Two lift motors of a drone sit at the ends of a beam under the wing, 345 mm ahead of and behind its middle. Their seats are 36 mm long, with channels 25.4 mm wide that fix the motors' direction. Wing clamps with the same channel grip the beam 5 and 100 mm behind the middle. Pins of 3 mm enter from above at -358, 100 and 358 mm. Three motor wires per motor run inside: they enter from above at 32 and 74 mm and come out on top at -294 and 294 mm, through grommets for 14 mm holes. Each motor pulls up with as much as 35 N. Four hundred beams a year are needed, for outdoor use at a low price.

The seats and clamps need flats to keep both motors square to each other, and the wires need a hollow. Square aluminium tube, 25 x 25 x 0.8 mm, gives both as cheap stock. It is sawn to 755 mm, which carries it 14.5 mm past each motor seat.

The front motor bends it most: 35 N x 350 mm = 12.3 N m at the first clamp. On the full section of 605 mm³ that is 20 MPa. If the same moment met a 14 mm hole it would be about 31 MPa, still far below what 6063-T6 bears. The motor end rises about 1 mm.

All holes go through the top wall only: four of 14 mm for grommets and three of 3.2 mm for pins. The side walls and bottom stay whole. One jig drills the row, so the pins set both motors at the right distance.

CAD program (build123d, mm):

```python
"""Boom."""

from build123d import *

CUT = Mode.SUBTRACT
REAR_SPAR = (100, 11.5, 16, 8, 850)
DUCT_Y = 53
ROTOR_Y = 345
BOOM, BOOM_WALL, BOOM_L = 25, 0.8, 755
LIFT_ESC_Y = 21
GROMMET_HOLE = 14
BOOM_HOLES = (-294, DUCT_Y - LIFT_ESC_Y, DUCT_Y + LIFT_ESC_Y, 294)
SEAT_PIN_Y = 13
SEAT_PIN_D = 3
BOOM_PINS = (-ROTOR_Y - SEAT_PIN_Y, REAR_SPAR[0], ROTOR_Y + SEAT_PIN_Y)


def peg(d, start, end):
    way = Vector(end) - Vector(start)
    return Solid.make_cylinder(d / 2, way.length, Plane(start, z_dir=way))


def post(d, z0, z1, x=0, y=0):
    return peg(d, (x, y, z0), (x, y, z1))


with BuildPart() as part:
    with BuildSketch(Plane.XZ):
        Rectangle(BOOM, BOOM)
        Rectangle(BOOM - 2 * BOOM_WALL, BOOM - 2 * BOOM_WALL, mode=CUT)
    extrude(amount=BOOM_L / 2, both=True)
    add([post(GROMMET_HOLE, 0, BOOM, y=y) for y in BOOM_HOLES], mode=CUT)
    add([post(SEAT_PIN_D + 0.2, 0, BOOM, y=y) for y in BOOM_PINS], mode=CUT)

result = part.part
```
